- Purpose: keep dirt and fingers out of the mechanism in the middle of a four-jaw gripper. It carries no working load.
- Datum: centre of its seat in the body, z outward, mm.
- Seat: 32.2 across, 1.2 below the body's top face. M2 threads at 13 from the centre, at -45 and 135 degrees, for countersunk screws with 3.8 heads.
- Jaws: four, on ±x and ±y, each 8 wide and rising through this level. Their inner ends are 10 from the centre when closed and 14 when open. They are already in place when this part is fitted.
- Below: jaw noses reach z -0.3, the driving cam z -0.5.
- Above: the users' fingers sweep past at z 1.7.
- Indoor air, handled often; 1,000 a year.

Open jaws leave only 28 mm between them, so a full disc for the 32.2 mm seat could not be put in. The cover is therefore a 31.8 mm disc with four notches, one round each jaw. They are 8.7 mm wide and end 9.65 mm from the centre, 0.35 mm clear of a closed jaw on each side.

It is laser-cut from 304 sheet, which needs no die for this outline and no coating against rust. The holes are countersunk in a jig, and the part is tumbled and polished.

Sheet of 1.2 mm lies flush with the body and stays 0.5 mm below the fingers. The countersinks are 4.3 mm across over 2.6 mm holes, so they go 0.85 mm deep and leave 0.35 mm of straight hole. The flat underside keeps clear of the noses and the cam. Two screws are enough, as nothing pushes on the cover.

The model, in OpenSCAD:

```openscad
// Cover.

$fn = 96;

JAW_ANGLES = [0, 90, 180, 270];
JAW_GAP = 20;  // between opposite pads, closed
PAD_L = 20;
PAD_W = 8;
JAW_R = (JAW_GAP + PAD_L) / 2;  // from the axis to the middle of a pad, closed
COVER_D = 31.8;
COVER_T = 1.2;
NOTCH_GAP = 0.35;
NOTCH_R = 0.3;
SCREW_CIRCLE_D = 26;
SCREW_ANGLE = -45;
COVER_SINK_D = 4.3;
COVER_HOLE_D = 2.6;

eps = 0.01;

module rounded_rectangle(size, r) {
    offset(r = r)
        square([size[0] - 2 * r, size[1] - 2 * r], center = true);
}

module countersunk_hole() {
    sink_h = (COVER_SINK_D - COVER_HOLE_D) / 2;  // 90 degree countersink

    translate([0, 0, -eps])
        cylinder(d = COVER_HOLE_D, h = COVER_T + 2 * eps);
    translate([0, 0, COVER_T - sink_h])
        cylinder(r1 = COVER_HOLE_D / 2, r2 = COVER_SINK_D / 2 + eps, h = sink_h + eps);
}

module cover() {
    difference() {
        linear_extrude(COVER_T)
            difference() {
                circle(d = COVER_D, $fn = 360);
                for (angle = JAW_ANGLES)  // a notch round each closed pad
                    rotate(angle)
                        translate([JAW_R, 0])
                            rounded_rectangle([PAD_L + 2 * NOTCH_GAP, PAD_W + 2 * NOTCH_GAP], NOTCH_R);
            }
        for (half = [0, 180])
            rotate(SCREW_ANGLE + half)
                translate([SCREW_CIRCLE_D / 2, 0, 0])
                    countersunk_hole();
    }
}

cover();
```
